Each end of a mower's rear roller hangs in a bracket that slides up and down on the cutting unit's side plate to set the height of cut, from 7 to 44 mm. Take y = 0 at the middle of the plate's vertical guide, which is 24.8 mm wide and 11 mm deep, and z = 0 at the reel's axis. The guide is open below, where the plate ends at z = -45. An M8 clamp bolt stands in the plate at z = -31. At a 20 mm cut, the roller's fixed 15 mm shaft lies at y = -6 (forward), z = -83.5, and the turf at z = -108.5. The shaft must not turn. A drive tyre swings close behind, so nothing but a low screw head may stand out rearward of the guide. On a hump one bracket may carry the whole unit, 640 N. Wet, gritty work; 600 a year.

The bracket is a flat slide with a slot, so I laser cut it from 12 mm S235 plate. It is 24 mm wide, with 0.8 mm of play in the guide for paint and grit, and stands 1 mm proud of the groove. The clamp's washer, 16 mm across, bears on the bracket alone.

The height range is 37 mm. A slot 9 mm wide, with 36 mm between its end centres, gives just that with an M8 bolt. It leaves 7.5 mm of steel on each side, ample for 640 N.

The shaft sits 6 mm ahead of the guide's middle, so the foot widens forward to y = -18 and keeps 4.4 mm around the hole. The rear edge stays straight at y = 12, out of the tyre's way. The foot ends 12 mm below the shaft, 13 mm above the turf.

The hole is reamed to 15.1 mm. An M6 thread from the rear edge meets it, for a bolt that locks the shaft.

The part in FreeCAD (millimetres):

```python
"""Rear bracket, drawn flat: x here is the brief's y, y is its z, and the thickness is centred on z = 0."""

import FreeCAD as App
import Part
from FreeCAD import Vector

REEL_D = 177
CUT_HEIGHT, CUT_RANGE = 20, (7, 44)
REAR_ROLLER_D = 50
REAR_ROLLER_LEAD = 6
REAR_ROLLER_Z = REAR_ROLLER_D / 2 - REEL_D / 2 - CUT_HEIGHT
ROLLER_BEARING = (15, 35, 11)  # 6202
BRACKET_W = 24
BRACKET_T = 12
BRACKET_TOP = 11
CLAMP_Z = -31
BRACKET_FOOT = (18, 48)
CLEAR = {3: 3.4, 4: 4.5, 5: 5.5, 6: 6.6, 8: 9, 10: 11, 12: 13.5, 16: 17.5}


def outline(points, radius=0):
    """A closed outline, its corners rounded."""
    corners = [Vector(x, y, -BRACKET_T / 2) for x, y in points]
    plate = Part.Face(Part.makePolygon(corners + corners[:1])).extrude(Vector(0, 0, BRACKET_T))
    if radius:
        upright = [e for e in plate.Edges if abs(e.CenterOfMass.z) < 1e-6]
        plate = plate.makeFillet(radius, upright)
    return plate


def upright_slot(x, y, length, width):
    """A slot along y through the plate, its length taken between the centres of its ends."""
    r, low, high, z = width / 2, y - length / 2, y + length / 2, -BRACKET_T / 2 - 1
    wire = Part.Wire([
        Part.LineSegment(Vector(x + r, low, z), Vector(x + r, high, z)).toShape(),
        Part.Arc(Vector(x + r, high, z), Vector(x, high + r, z), Vector(x - r, high, z)).toShape(),
        Part.LineSegment(Vector(x - r, high, z), Vector(x - r, low, z)).toShape(),
        Part.Arc(Vector(x - r, low, z), Vector(x, low - r, z), Vector(x + r, low, z)).toShape(),
    ])
    return Part.Face(wire).extrude(Vector(0, 0, BRACKET_T + 2))


def roller_bracket(shaft, reach, drop, *tapped_at):
    """Its foot ends so far behind the middle of its guide, and so far below the shaft."""
    half, z, toe = BRACKET_W / 2, shaft[1], -BRACKET_FOOT[0]
    down, up = CUT_RANGE[1] - CUT_HEIGHT, CUT_HEIGHT - CUT_RANGE[0]
    heel = [(reach, z - drop), (reach, z + 17), (half, z + 17)] if reach > half else [(half, z - drop)]
    bracket = outline([(-half, BRACKET_TOP), (-half, z + 17), (toe, z + 11), (toe, z - drop), *heel, (half, BRACKET_TOP)], 2)
    bracket = bracket.cut(upright_slot(0, CLAMP_Z + (down - up) / 2, down + up - 1, CLEAR[8]))
    bracket = bracket.cut(Part.makeCylinder(ROLLER_BEARING[0] / 2 + 0.05, BRACKET_T + 2, Vector(*shaft, -BRACKET_T / 2 - 1)))
    for point, way in tapped_at:
        bracket = bracket.cut(Part.makeCylinder(6 / 2, 18, point, way))
    return bracket


def make_rear_bracket():  # without a heel, which would meet the tyre; tapped from behind for the shaft's bolt
    return roller_bracket((-REAR_ROLLER_LEAD, REAR_ROLLER_Z), BRACKET_W / 2, 12, (Vector(BRACKET_W / 2, REAR_ROLLER_Z, 0), Vector(-1, 0, 0)))


result = make_rear_bracket()
Part.show(result)
```
